A servo motor takes its 200 V supply, up to 16.7 A peak, through this receptacle, which holds four flat contacts and is itself embedded in the motor's moulded body. Measured from the body's top face and the plug's centre, the contacts are 2 × 0.8 mm at 3.4 mm pitch and stand 4 mm high, the earth one 5 mm; below the face they step rearward to 3.8 mm behind centre and leave downward from 4 mm depth. The mating plug enters a 13 × 4.8 mm opening and has a key slot in the middle of its front side, coolant splashes the outside, plugging forces must not loosen anything, and the yearly need is 50,000.

The contacts must be held at exact pitch and insulated from each other, so I mould PBT-GF30 V0 round all four at once. The blades then stand 2.6 mm apart, face to face.

A collar 5.3 mm high with 1 mm walls surrounds them. It ends 0.3 mm above the earth blade, so no contact stands out to be bent. A rib 1 mm wide on its front wall lets the plug in one way round only.

The foot is 4 mm deep and widens downward at 6° a side, to 16 × 9.4 mm. The body's resin closes over that slope, so pulling the plug cannot draw the receptacle out, and no screws or gasket are needed. The foot reaches further to the rear than to the front, because the contacts step that way inside it and need plastic round the bend.

The model, in CadQuery:

```python
"""Power receptacle."""

import math

import cadquery as cq

SCREW_FAR = 35.4  # the screw through the earth contact's eye lies this far above the motor's axis
FINE_DRAFT = 0.6
CORE_DRAFT = 3
LEAD_IN = 0.5
LAMINATION_T, LAMINATIONS, STACK_Z = 0.35, 132, 23.5
STACK_L = LAMINATIONS * LAMINATION_T
STACK_END_Z = STACK_Z + STACK_L
LEAD_Z = 79.8
PAD_TOP = 43.3
POWER_Z = 72.3
POWER_SHROUD, POWER_BASE_H, POWER_BASE_BACK, SHROUD_WALL = (15, 6.8, 5.3), 4, 1.6, 1  # shroud: wide, long, high
BLADES, BLADE_PITCH, BLADE_T, BLADE_W, BLADE_H = 4, 3.4, 0.8, 2, 4  # earth, U, V, W
BLADE_JOG = 2.8
TAIL_Y = 37.5
TAIL_W = 1.1
BLADE_XS = [(k - (BLADES - 1) / 2) * BLADE_PITCH for k in range(BLADES)]
EARTH_BLADE_H, EARTH_BEND_R, EARTH_EYE_R = 5, 0.7, 3
CAP_WALL = 1
CAP_R = 2.2


def blade_corners():
    """A power contact in its flat: X toward the rear, Y up from the pad's top."""
    half, run, tail, end = BLADE_W / 2, -POWER_BASE_H / 2, TAIL_Y - PAD_TOP, LEAD_Z - POWER_Z
    root = [(-half, run - half), (BLADE_JOG - half, run - half), (BLADE_JOG - half, tail - TAIL_W / 2), (end, tail - TAIL_W / 2), (end, tail + TAIL_W / 2),
            (BLADE_JOG + half, tail + TAIL_W / 2), (BLADE_JOG + half, run + half), (half, run + half)]
    return [(x, y, BLADE_T / 2) for x, y in root] + [(half, BLADE_H, BLADE_T), (-half, BLADE_H, BLADE_T)]


EYE_X, EYE_Y = STACK_END_Z - POWER_Z, SCREW_FAR - PAD_TOP
EYE_BEND_X, EYE_TOP, EYE_BOTTOM = EYE_X + BLADE_T + EARTH_BEND_R, -POWER_BASE_H, EYE_Y - EARTH_EYE_R


def earth_blade_corners():
    """The earth contact as far as its bend, laid out as a power contact."""
    half, run = BLADE_W / 2, -POWER_BASE_H / 2
    root = [(-half, run - half), (BLADE_JOG - half, run - half), (BLADE_JOG - half, EYE_TOP)]
    web = [(half, EYE_BOTTOM), (BLADE_JOG + half, EYE_TOP - BLADE_W), (BLADE_JOG + half, run + half), (half, run + half)]
    return [*[(x, y, BLADE_T / 2) for x, y in root], (EYE_BEND_X, EYE_TOP, 0), (EYE_BEND_X, EYE_BOTTOM, 0), *[(x, y, BLADE_T / 2) for x, y in web],
            (half, EARTH_BLADE_H, BLADE_T), (-half, EARTH_BLADE_H, BLADE_T)]


def make_contact(corners):
    """A flat contact through (x, y, corner radius) points."""
    contact = cq.Workplane("XY").polyline([c[:2] for c in corners]).close().extrude(BLADE_T)
    for x, y, radius in corners:
        if radius:
            contact = contact.edges(cq.selectors.NearestToPointSelector((x, y, BLADE_T / 2))).fillet(radius)
    return contact.val()


def power_contacts():
    """All four, as they stand in the receptacle."""
    earth_place, *places = [cq.Location(cq.Plane((x + BLADE_T / 2, 0, 0), (0, -1, 0), (-1, 0, 0))) for x in BLADE_XS]
    blade = make_contact(blade_corners())
    return [make_contact(earth_blade_corners()).moved(earth_place), *[blade.moved(place) for place in places]]


def rounded_rectangle(wide, long, radius):
    return cq.Sketch().rect(wide, long).vertices().fillet(radius)


def socket_outline(inset=0.0):
    """The shroud's opening, less its key rib, drawn in by an inset."""
    wide, long, _ = POWER_SHROUD
    return (
        rounded_rectangle(wide - 2 * (SHROUD_WALL + inset), long - 2 * (SHROUD_WALL + inset), LEAD_IN - inset)
        .push([(0, long / 2 - SHROUD_WALL)])
        .rect(SHROUD_WALL + 2 * inset, 1.5 * SHROUD_WALL + 2 * inset, mode="s")
    )


def shroud():
    """The collar that a plug goes into, with a key rib on its front wall."""
    wide, long, high = POWER_SHROUD
    collar = (
        cq.Workplane("XY")
        .placeSketch(rounded_rectangle(wide, long, CAP_R - CAP_WALL))
        .extrude(high, taper=FINE_DRAFT)
    )
    socket = (
        cq.Workplane("XY")
        .placeSketch(
            socket_outline(high * math.tan(math.radians(FINE_DRAFT))),
            socket_outline().moved(cq.Location(cq.Vector(0, 0, high))),
        )
        .loft()
    )
    return collar.cut(socket)


def power_base():
    """The receptacle's foot, which widens downward so that the resin locks it in."""
    wide, long, _ = POWER_SHROUD
    return (
        cq.Workplane("XY", origin=(0, -POWER_BASE_BACK / 2, -POWER_BASE_H))
        .placeSketch(rounded_rectangle(wide + 1, long + POWER_BASE_BACK + 1, CAP_R - CAP_WALL + LEAD_IN))
        .extrude(POWER_BASE_H, taper=2 * CORE_DRAFT)
    )


def make_power_receptacle():
    receptacle = power_base().union(shroud())
    for contact in power_contacts():
        receptacle = receptacle.cut(cq.Workplane(obj=contact))
    return receptacle


result = make_power_receptacle()
```
